Please design the head plate of a welded steel stand that carries a 180 kg welding robot. Datum: the robot's vertical axis, x forward, on the face where its foot bears.

- The foot is 340 mm square and 20 mm thick under its bolts, held by four M16 x 40 bolts on 3 mm washers from above at (±140, ±140).
- Two locating pins have 6 mm shanks, 9 mm long, pressed in at (155, ±100).
- Inside a 306 mm circle the foot is hollow. Its lowest cables hang 4 mm above the datum.
- Water that collects there must drain down into the column.
- The column is a steel tube, 170 mm outside and 150 mm inside, welded underneath on the same axis.

The robot tilts the plate with up to 1,900 N m and twists it with 1,225 N m. The foot needs a seat flat within 0.1 mm after welding. Stay within 420 mm square. We build 2,000 stands a year.

The plate has to weld well and still give a flat seat, so it is S235, laser cut 350 mm square from 25 mm plate. Welding pulls it out of flat. The seat is therefore faced to 22 mm afterwards, and only then are the holes tapped and reamed.

Nothing bears on the middle, so a 280 mm disc stays as rolled. It stands 3 mm proud inside the hollow foot, under the cables.

Tilting about a diagonal loads one corner bolt with 1,900 / 0.396 = 4.8 kN. It acts 113 mm outside the column: 542 N m on a section 325 mm wide and 22 mm thick, or 21 MPa. The M16 bolts reach 17 mm into its threads, 1.1 diameters.

The pin holes are reamed to 5.98 mm for a press fit. Four 9 mm holes on a 110 mm circle lie inside the column. They take the rods that hold the stand during facing, and later drain the foot. Alone they would leave a ring of water up to 3 mm deep round the disc, some 36 ml. A groove 10 mm wide and 3 mm deep is therefore milled straight across the disc along x between the rods, down to the level of the seat, and a 9 mm hole in its middle leads the water into the column. Under the groove the plate keeps the 22 mm reckoned above.

The part in build123d (millimetres):

```python
"""Riser top. z = 0 is the underside, on the column; the seat, which is the brief's datum, lies at z = 22."""

import math
from collections import namedtuple
from build123d import *

CENTRE = (0, 0)
LEAD = 0.5  # lead-in chamfer of every seat and spigot
PRESS = 0.02  # off a hole that holds a pin
PITCH = {3: 0.5, 4: 0.7, 5: 0.8, 6: 1, 8: 1.25, 10: 1.5, 12: 1.75, 14: 2, 16: 2}
CLEAR = {3: 3.4, 4: 4.5, 5: 5.5, 6: 6.6, 8: 9, 10: 11, 12: 13.5, 14: 15.5, 16: 18}


def polar(radius, angle, about=CENTRE):
    return about[0] + radius * math.cos(math.radians(angle)), about[1] + radius * math.sin(math.radians(angle))


def circle_of(count, diameter, start=0, about=CENTRE):
    return [polar(diameter / 2, start + 360 * k / count, about) for k in range(count)]


def grid_of(wide, high, about=CENTRE):
    return [(about[0] + u * wide / 2, about[1] + v * high / 2) for u, v in ((1, 1), (-1, 1), (-1, -1), (1, -1))]


RISER_TOP = 350
RISER_PLATE = 22
RAW_TOP = (280, 25)
DRAIN_GROOVE = 10  # width; it lets the water round the raw disc run to a hole in the middle
TIE_RODS = circle_of(4, 110, 45)  # they hold the weldment while it is faced, and the holes drain the base
FOOT_BOLTS, FOOT_DOWELS = grid_of(280, 280), [(155, -100), (155, 100)]
WAYS = {"+X": (1, 0, 0), "-X": (-1, 0, 0), "+Y": (0, 1, 0), "-Y": (0, -1, 0), "+Z": (0, 0, 1), "-Z": (0, 0, -1)}
PLANES = {"X": Plane.YZ, "Y": Plane.XZ, "Z": Plane.XY}
UP, DOWN = (Align.CENTER, Align.CENTER, Align.MIN), (Align.CENTER, Align.CENTER, Align.MAX)


def spot(way, level, point=CENTRE):
    """The point at that level along an axis; point gives the two other coordinates, in their order."""
    u, v = point
    return {"X": (level, u, v), "Y": (u, level, v), "Z": (u, v, level)}[way[-1]]


def at(way, level, point=CENTRE, turn=0):
    """A place whose z looks that way."""
    return Location(Plane(spot(way, level, point), (0, 1, 0) if way[1] == "X" else (1, 0, 0), WAYS[way])) * Rot(0, 0, turn)


def outline(*corners):
    """A polygon; a third number rounds that corner."""
    with BuildSketch() as sketch:
        with BuildLine():
            Polyline(*[c[:2] for c in corners], close=True)
        make_face()
        for c in corners:
            if len(c) > 2:
                fillet(sketch.vertices().sort_by_distance((*c[:2], 0))[0], c[2])
    return sketch.sketch


def oblong(wide, high, radius=0, about=CENTRE, turn=0):
    with BuildSketch() as sketch:
        with Locations(about):
            if 2 * radius == min(wide, high):
                SlotOverall(max(wide, high), 2 * radius, rotation=turn + 90 * (high > wide))
            elif radius:
                RectangleRounded(wide, high, radius, rotation=turn)
            else:
                Rectangle(wide, high, rotation=turn)
    return sketch.sketch


def disc(diameter, about=CENTRE):
    with BuildSketch() as sketch:
        with Locations(Pos(*about) * Rot(0, 0, 37)):
            Circle(diameter / 2)
    return sketch.sketch


def prism(sketch, axis, start, end, draft=0, edge=0):
    """A sketch extruded along an axis. It narrows toward the end by the draft, and its far edge may be rounded."""
    face = sketch.face()
    with BuildPart() as part:
        extrude(face if face.normal_at().Z > 0 else -face, abs(end - start), taper=draft)
        if edge:
            fillet(part.faces().sort_by(Axis.Z)[-1].edges(), edge)
    solid = part.solid() if (end > start) != (axis == "Y") else part.solid().mirror(Plane.XY)
    return solid.moved(Pos(spot(axis, start)) * Location(PLANES[axis]))


Facing = namedtuple("Facing", "name way level")  # all that stands above the level
Bore = namedtuple("Bore", "name way level points d depth cored fit", defaults=(0, False))  # cored: the hole that is there before
Pocket = namedtuple("Pocket", "name way level points size radius depth")
LeadIn = namedtuple("LeadIn", "name way level points d")  # at the far mouth of a bore that is cut from the other side
Drilled = namedtuple("Drilled", "name way level points d depth")
Reamed = namedtuple("Reamed", "name way level points d depth")
Tapped = namedtuple("Tapped", "name way level points d depth drill pitch", defaults=(0, 0))


def tap_drill(cut):
    """Diameter and depth of the hole under a thread, and the pitch."""
    pitch = cut.pitch or PITCH[cut.d]
    return round(cut.d - pitch + 0.01, 1), cut.drill or cut.depth + 3 * pitch, pitch


def machine(cuts):
    """Cuts a list of features into the part that is being built."""
    for cut in cuts:
        with Locations(*[at(cut.way, cut.level, p) for p in ([CENTRE] if isinstance(cut, Facing) else cut.points)]):
            if isinstance(cut, Facing):
                Box(2000, 2000, 50, align=UP, mode=Mode.SUBTRACT)
            elif isinstance(cut, Pocket):
                add(prism(oblong(*cut.size, cut.radius), "Z", -cut.depth, 0), mode=Mode.SUBTRACT)
            elif isinstance(cut, LeadIn):
                Cone(cut.d / 2 - LEAD, cut.d / 2 + LEAD, 2 * LEAD, align=DOWN, mode=Mode.SUBTRACT)
            else:
                r = cut.d / 2
                wall = [(r, 0), (r, -cut.depth)]
                if isinstance(cut, Bore) and cut.fit:
                    wall[:1] = [(r + LEAD, 0), (r, -LEAD)]
                if isinstance(cut, Tapped) and tap_drill(cut)[1] > cut.depth:
                    core, deep, _ = tap_drill(cut)
                    wall += [(core / 2, -cut.depth), (core / 2, -deep)]
                add(Solid.revolve((Plane.XZ * outline((0, 0), *wall, (0, wall[-1][1]))).face(), 360, Axis.Z), mode=Mode.SUBTRACT)


Sheet = namedtuple("Sheet", "shape thick cuts", defaults=((),))


def flat_piece(sheet):
    with BuildPart() as part:
        extrude(sheet.shape, sheet.thick, dir=(0, 0, 1))
        machine(sheet.cuts)
    return part.part


def tie_rod_holes(sheet, raw, way):
    return Drilled("tie rods", way, raw[1] if way == "+Z" else sheet.thick - raw[1], TIE_RODS, CLEAR[8], raw[1])


def tapped_through(name, points, size, thick):
    return Tapped(name, "+Z", thick, points, size, thick + 2 * PITCH[size])


def riser_top_sheet():
    return Sheet(oblong(RISER_TOP, RISER_TOP, 10), RISER_PLATE, [tapped_through("foot bolts", FOOT_BOLTS, 16, RISER_PLATE), Reamed("locating pins", "+Z", RISER_PLATE, FOOT_DOWELS, 6 - PRESS, RISER_PLATE + 2)])


sheet = riser_top_sheet()
raw = RAW_TOP
way = "+Z"

holes = tie_rod_holes(sheet, raw, way)
groove = Pocket("drain groove", way, raw[1], [CENTRE], (raw[0] + 10, DRAIN_GROOVE), 0, raw[1] - sheet.thick)  # open at both ends, its floor level with the seat
drain = Drilled("drain", way, raw[1], [CENTRE], CLEAR[8], raw[1])
with BuildPart() as plate:
    add(flat_piece(sheet))
    add(prism(disc(raw[0]), "Z", sheet.thick / 2, holes.level))
    machine([holes, groove, drain])

result = plate.part
```
